Outer cover for the left frame arm of a powered lifting suit, 200 a year. Datum: the motor axis at the drive pod's inboard face.

The pod has a recess there, 56 mm across and 2.5 deep. Its long axis, hip to motor, leans 38 degrees back from the spine. From that axis, on a 67 mm circle, five M4 screws in metal sleeves (10 mm across, 4 long) sit at 0, ±95 and ±150 degrees, and two 5 mm dowels at 25 and 168, forward. A 16 mm cable port lies 48 mm toward the hip. A 32 mm sensor board stands in the middle of the recess, and its lead runs along the pod's face to that port.

The sleeves bear on an 80 mm metal flange. From it a 30 × 20 mm tube runs backward and turns inward at 62 mm radius, to an axis 98 mm behind the datum. With the arm pushed in, the yoke's side is 110 mm inboard, 84 mm high, its back 120 mm behind the datum; the arm slides out by up to 30 mm. Round the tube, a fixed outer tube of 36 × 26 mm reaches 18 mm out of the yoke, and so into the arm when that is pushed in. A lid closes the inboard side.

Metal carries the hip's torque; expect knocks and sweat.

The arm has to enclose a curved tube and centre itself on the pod, but carries no hip load. A PA6 injection moulding with 1.8 mm walls, thinning to 1.3 mm at the yoke's end, suits that, and gives the changing section in one piece.

- A pad 82 mm across and 3.8 mm thick lies between pod and flange. Its 10.3 mm holes hold the sleeves, so that the screws clamp metal and not the nylon. A pad as thick as the sleeves are long, 4 mm, would leave nothing for moulding scatter or for nylon that swells with sweat, and the screws could still squeeze it and work loose. So 0.2 mm stays free on its flange side, and the sleeves are glued in, which keeps the cover from rattling in that gap.
- A 55.6 mm spigot, 2 mm high, enters the 56 mm recess and stops 0.5 mm short of its floor.
- The dowel holes are 6 mm, so that the dowels locate the metal parts and never bear on the cover.
- A 49 mm opening runs into a slot over the cable port.
- The round end, 132 mm across, tapers through the corner to 84 mm at the yoke.
- Ribs stiffen the wall beside and behind the tube.
- Five screw posts on a 53 mm radius take the lid. A 4 mm hole, 62 mm straight below the motor axis, drains the shell. With the wearer upright the shell reaches down 66 mm and the cable slot 46 mm, so from a hole only 33 mm down, water would get to the pod's port first. The hole opens in the bevelled edge, clear of the pod's face.

The part in CadQuery (millimetres):

```python
"""Left yoke arm.

The origin is on the motor axis in the middle of the wearer, 180 mm inboard of the brief's datum.
x runs up the spine, y to the wearer's left, z backward.
"""

import math
import cadquery as cq

RIGHT, LEFT = -1, 1  # in the whole suit's axes, where the wearer faces +x
TRUNK_RISE = 18  # the lumbar spine above the level
POD_LEAN = 34  # hip to motor, forward of the upright
POD_FACE = 180  # middle of the wearer to the pod's inboard face
CENTRES = 150  # hip to motor
WALL, COVER_WALL, SEAM, SHELL_R = 2, 1.8, 0.3, 6  # the covers carry no strap, and are thinner
DRAFT, RIB_DRAFT = 1, 0.6
CLEAR = {2: 2.4, 2.5: 2.9, 3: 3.4, 4: 4.5}  # ISO 273 clearance holes
INSERT = {3: 5, 4: 6}  # heat-set inserts: length by thread; the hole is the thread + 1
BOSS_D = 7.5
TUBE_Z = 98
SLIDER_H = 20
TUBE_HALF = 88
SLEEVE_D = 10
MOUNT_DOWEL = 5
MOUNT_DOWELS = (25, 168)
YOKE_HALF, YOKE_HIGH = 70, 42
YOKE_BACK = 120
YOKE_BEVEL = 9
ARM_R, ARM_STRAIGHT, ARM_STEP, ARM_SEAM = 66, 28, 0.5, 0.8
ARM_ROWS = [(-62, 65, 9), (-56, 64, 11), (-50, 62, 13), (-46, 59, 14), (-44, 53.5, 14), (-43, 46.8, 13), (-42.3, 42.8, 11), (-YOKE_HIGH, YOKE_HIGH, YOKE_BEVEL)]  # lower edge, upper edge and bevel round the corner
ARM_CREASE, ARM_RIM = 10.5, 12  # under the outer face
ARM_DRAIN = (-62, 0)  # the low point with the wearer upright
ARM_PAD, ARM_PAD_D, ARM_PAD_BORE = 3.8, 82, 49  # the pad is 0.2 thinner than the sleeves are long, so that the screws never clamp it
ARM_SCREW_R, ARM_OUTER_SCREWS, ARM_INNER_SCREWS = 53, (19, 58), (110, 175, 338)  # degrees from the spine toward the front
ARM_SEAT, ARM_HEAD_SEAT = 26.5, 2.2
DRUM_BOLT_R = 33.5
DRUM_BOLTS = (-150, -95, 0, 95, 150)
SPIGOT_D = 56
PLATE_PORT = CENTRES - 48
PORT_D = 16


def sin(angle):
    return math.sin(math.radians(angle))


def cos(angle):
    return math.cos(math.radians(angle))


def tan(angle):
    return math.tan(math.radians(angle))


def polar(radius, angles):
    return [(radius * cos(a), radius * sin(a)) for a in angles]


MOTOR = cq.Plane((0, -POD_FACE, 0), (sin(POD_LEAN + TRUNK_RISE), 0, cos(POD_LEAN + TRUNK_RISE)), (0, -1, 0))  # x from hip to motor, z outward
ARM_FACE = cq.Plane((0, -POD_FACE, 0), (1, 0, 0), (0, 1, 0))  # the right arm's outer face, z inward


def turned(*profile):
    """A solid of revolution about z from (diameter, z) corners."""
    return cq.Workplane("XZ").polyline([(d / 2, z) for d, z in profile]).close().revolve(360, (0, 0), (0, 1))


def placed(body, plane, spots=((0, 0),)):
    """Copies of a body at these spots of a plane."""
    shape = body.val()
    return cq.Workplane(plane).pushPoints(spots).eachpoint(lambda loc: shape.moved(loc), True)


def post(d, end, root):
    """A drafted boss, or the well that a pin leaves: d across at `end`, and wider toward `root`."""
    return turned((0, end), (d, end), (d + 2 * abs(root - end) * tan(RIB_DRAFT), root), (0, root))


def cored(d, end, root):
    """The bore of a boss: the seat of a heat-set insert, then drafted down to `root`."""
    seat = end + math.copysign(INSERT[d], root - end)
    return turned((0, end), (d + 1, end), (d + 1, seat), (d + 1 - 2 * abs(root - seat) * tan(RIB_DRAFT), root), (0, root))


def rib(x0, x1, y0, y1, end):
    """A drafted rib on the arm's outer face: this rectangle at `end`, and larger toward the face."""
    wide, deep, more = abs(x1 - x0), abs(y1 - y0), 2 * end * tan(RIB_DRAFT)
    return (
        cq.Workplane(ARM_FACE)
        .center((x0 + x1) / 2, (y0 + y1) / 2)
        .rect(wide + more, deep + more)
        .workplane(offset=end)
        .rect(wide, deep)
        .loft(ruled=True)
    )


def lofted(sections, ruled=False):
    return cq.Solid.makeLoft([s.outerWire() for s in sections], ruled)


def arm_station(k):
    """Row k of the right arm's corner: x up the spine, y out of the outer face."""
    turn = 90 * k / (len(ARM_ROWS) - 1)
    wide, deep = POD_FACE - ARM_STEP - YOKE_HALF - ARM_SEAM, YOKE_BACK - ARM_STRAIGHT
    return cq.Location(
        (0, ARM_STEP - POD_FACE + wide * (1 - cos(turn)), ARM_STRAIGHT + deep * sin(turn)), (1, 0, 0), 180 - turn
    )


def arm_section(k, low, high, bevel, inset):
    """The arm's section at row k: sides, bevels and a top. With an inset it is the room inside, which runs past the rim."""
    last = k == len(ARM_ROWS) - 1
    shift = -0.2 * inset if last else 0
    past = 28 if inset else 0
    if last:
        inset = 0.7 * inset
    half, slope = (high - low) / 2, math.degrees(math.atan2(ARM_CREASE, bevel))
    corners = [
        (half - inset, -ARM_RIM - past),
        (half - inset, -ARM_CREASE - inset * tan(45 - slope / 2)),
        (half - bevel - inset * tan(slope / 2), -inset),
    ]
    points = [(s * x, y, 0) for s in (RIGHT, LEFT) for x, y in corners[::s]]
    face = cq.Face.makeFromWires(cq.Wire.makePolygon(points, close=True))
    face = face.fillet2D(SHELL_R - inset, [v for v in face.Vertices() if v.Y > 4 - ARM_RIM])
    return face.moved(arm_station(k) * cq.Location(((low + high) / 2, 0, shift)))


def arm_body(inset=0.0):
    """The right arm of the yoke: a round pad at the motor, a straight flank, and a corner that tapers to the yoke."""
    corner = [arm_section(k, *row, inset) for k, row in enumerate(ARM_ROWS)]
    pad = arm_section(0, -ARM_R, ARM_R, YOKE_BEVEL, inset).moved(cq.Location((0, 0, -ARM_STRAIGHT)))
    half_pad = pad.intersect(cq.Solid.makeBox(2 * ARM_R, 2 * POD_FACE, 2, cq.Vector(0, -2 * POD_FACE, -1))).Faces()[0]
    round_end = cq.Solid.revolve(half_pad, 180, cq.Vector(0, 0, 0), cq.Vector(0, 1, 0))
    return cq.Workplane(obj=round_end.fuse(lofted([pad, corner[0]], ruled=True), lofted(corner)).clean())


ARM_RIB_END = POD_FACE - TUBE_HALF - 1
MOUNT_PINS = polar(DRUM_BOLT_R, [-a for a in MOUNT_DOWELS])


def make_right_yoke_arm():
    outer, room, middle = (arm_body(inset) for inset in (0, COVER_WALL, WALL / 2))
    outer_screws, inner_screws = polar(ARM_SCREW_R, ARM_OUTER_SCREWS), polar(ARM_SCREW_R, ARM_INNER_SCREWS)

    # ribs beside and behind the curved tube
    inside = rib(-0.6, 0.6, -YOKE_BACK - 5, -TUBE_Z - SLIDER_H / 2 - ARM_SEAM, ARM_RIB_END)
    for s in (RIGHT, LEFT):
        inside = inside.union(
            rib(s * 16, s * 17.2, -YOKE_BACK - 5, -TUBE_Z, ARM_RIB_END).union(
                rib(s * 15.8, s * 17.2, -TUBE_Z, -ARM_PAD_D / 2, 24)
            )
        )

    arm = outer.cut(room)
    for part in inside.solids().vals():
        arm = arm.union(middle.intersect(part))

    # motor pad and spigot
    pad = turned((0, 0), (ARM_PAD_D, 0), (ARM_PAD_D, WALL), (ARM_PAD_D - 1, ARM_PAD), (0, ARM_PAD))
    spigot = turned((0, -1), (SPIGOT_D - 0.4, -1), (SPIGOT_D - 0.4, 1.5), (SPIGOT_D - 1.4, 2), (0, 2))
    arm = arm.union(placed(pad, ARM_FACE)).union(placed(spigot, MOTOR))

    # screw bosses, the inner ones hollow for M3 inserts
    boss = post(BOSS_D, ARM_SEAT, WALL)
    arm = arm.union(placed(boss, ARM_FACE, outer_screws))
    arm = arm.union(placed(boss.cut(cored(3, ARM_SEAT, WALL)), ARM_FACE, inner_screws))

    # bore and cable port, drafted both ways
    port = cq.Workplane(MOTOR).workplane(offset=1 - ARM_PAD)
    slot_length = 2 * (CENTRES - PLATE_PORT - 2 * PORT_D) + PORT_D
    arm = arm.cut(port.circle(ARM_PAD_BORE / 2).extrude(ARM_PAD + 2, both=True, taper=-DRAFT))
    arm = arm.cut(
        port.pushPoints([(-PORT_D * 2, 0)]).slot2D(slot_length, PORT_D).extrude(ARM_PAD + 2, both=True, taper=-DRAFT)
    )

    # sleeves and dowels
    arm = arm.cut(
        cq.Workplane(MOTOR).pushPoints(polar(DRUM_BOLT_R, DRUM_BOLTS)).circle((SLEEVE_D + SEAM) / 2).extrude(-ARM_PAD)
    )
    arm = arm.cut(cq.Workplane(MOTOR).pushPoints(MOUNT_PINS).circle((MOUNT_DOWEL + 1) / 2).extrude(-ARM_PAD))

    # drain
    arm = arm.cut(cq.Workplane(ARM_FACE).pushPoints([ARM_DRAIN]).circle(2).extrude(45))

    # outer screws
    arm = arm.cut(
        cq.Workplane(ARM_FACE).workplane(offset=-1).pushPoints(outer_screws).circle(3.1).extrude(ARM_HEAD_SEAT + 1)
    )
    return arm.cut(placed(post(CLEAR[3], 0, ARM_SEAT), ARM_FACE, outer_screws))


result = make_right_yoke_arm().mirror("XZ")
```
